The small front wheel of a robotic mower turns on this axle, in water and grit. Measured from one outer face of the fork, the fork is 34 mm wide, with legs 3.6 mm thick at the axle and 6.1 mm holes in line. Between them runs a plastic wheel hub, 26 mm long, with a bore of 6.14 mm at its middle that widens to 6.4 mm at both ends. The heaviest push on the wheel, from a stump, is 90 N. The axle must stay put for years, yet come out by hand tools when grass winds round the hub. Plan for 80,000 a year.

A headed pin with a clip goes in from one side and comes out again with a screwdriver. At 80,000 a year it is cold headed from stainless 304 wire, and the clip's groove is rolled, so no metal is cut away.

The shank is 5.94 mm across, which leaves 0.16 mm in the fork's holes and 0.2 mm in the hub. With 90 N in the middle of a 30 mm span, the pin bends with 0.68 N m, or about 33 MPa. The hub's bore widens toward its ends, so the hub bears near its middle and doesn't lower that; but even soft 304 yields only at about 205 MPa.

The head is 9 mm across and 2 mm thick. The groove, 5 mm in diameter, starts 34.3 mm from it, so the fork has 0.3 mm of end play and isn't pinched. The pin's tip is chamfered to find the holes.

The model, in build123d:

```python
"""Caster axle."""

import math
from build123d import *

FORK_W = 34
PIN_D = 6
PIN_GROOVE = 5
CLIP_T = 0.7


def grown(corners, grow):
    """The corners (x, y, radius) of an outline, moved outward."""
    points = [Vector(c[0], c[1]) for c in corners]
    turn = math.copysign(1, sum(a.cross(b).Z for a, b in zip(points, points[1:] + points[:1])))
    moved = []
    for k, p in enumerate(points):
        u, v = (p - points[k - 1]).normalized(), (points[(k + 1) % len(points)] - p).normalized()
        p = p + Vector(u.Y + v.Y, -u.X - v.X) * (turn * grow / (1 + u.dot(v)))
        r = corners[k][2] if len(corners[k]) > 2 else 0
        moved.append((p.X, p.Y, r and max(r + grow * math.copysign(1, u.cross(v).Z * turn), 0.4)))
    return moved


def rounded(corners, grow=0):
    """The wire through corners (x, y, radius) in the xy plane, grown outward."""
    points = [Vector(c[0], c[1]) for c in corners]
    bends = []
    for k, (x, y, r) in enumerate(grown(corners, grow)):
        p, u, v = Vector(x, y), (points[k] - points[k - 1]).normalized(), (points[(k + 1) % len(points)] - points[k]).normalized()
        half = math.acos(max(-1, min(1, u.dot(v)))) / 2
        back = r * math.tan(half)
        bends.append((p - u * back, p + (v - u).normalized() * (r / math.cos(half) - r), p + v * back) if r else (p, p, p))
    edges = []
    for (a, mid, b), (c, _, _) in zip(bends, bends[1:] + bends[:1]):
        edges += [Edge.make_three_point_arc(a, mid, b)] if (a - b).length > 1e-6 else []
        edges += [Edge.make_line(b, c)] if (b - c).length > 1e-6 else []
    return Wire(edges)


def turned(profile):
    """A half section (r, z, radius) revolved about z."""
    return Solid.revolve(Plane.XZ * Face(rounded(profile)), 360, Axis.Z)


AXLE_GRIP = FORK_W + 0.3


def pin_profile(grip, groove=True):
    """A headed pin with a groove for its clip; z = 0 is under the head."""
    r = PIN_D / 2 - 0.03
    neck = [(r, grip), (PIN_GROOVE / 2, grip), (PIN_GROOVE / 2, grip + CLIP_T + 0.05), (r, grip + CLIP_T + 0.05)] if groove else []
    return [(0, -2), (4.1, -2), (4.5, -1.6), (4.5, 0), (r, 0), *neck, (r, grip + 2.4), (r - 0.5, grip + 3), (0, grip + 3)]


with BuildPart() as pin:
    add(turned(pin_profile(AXLE_GRIP)))

result = pin.part
```
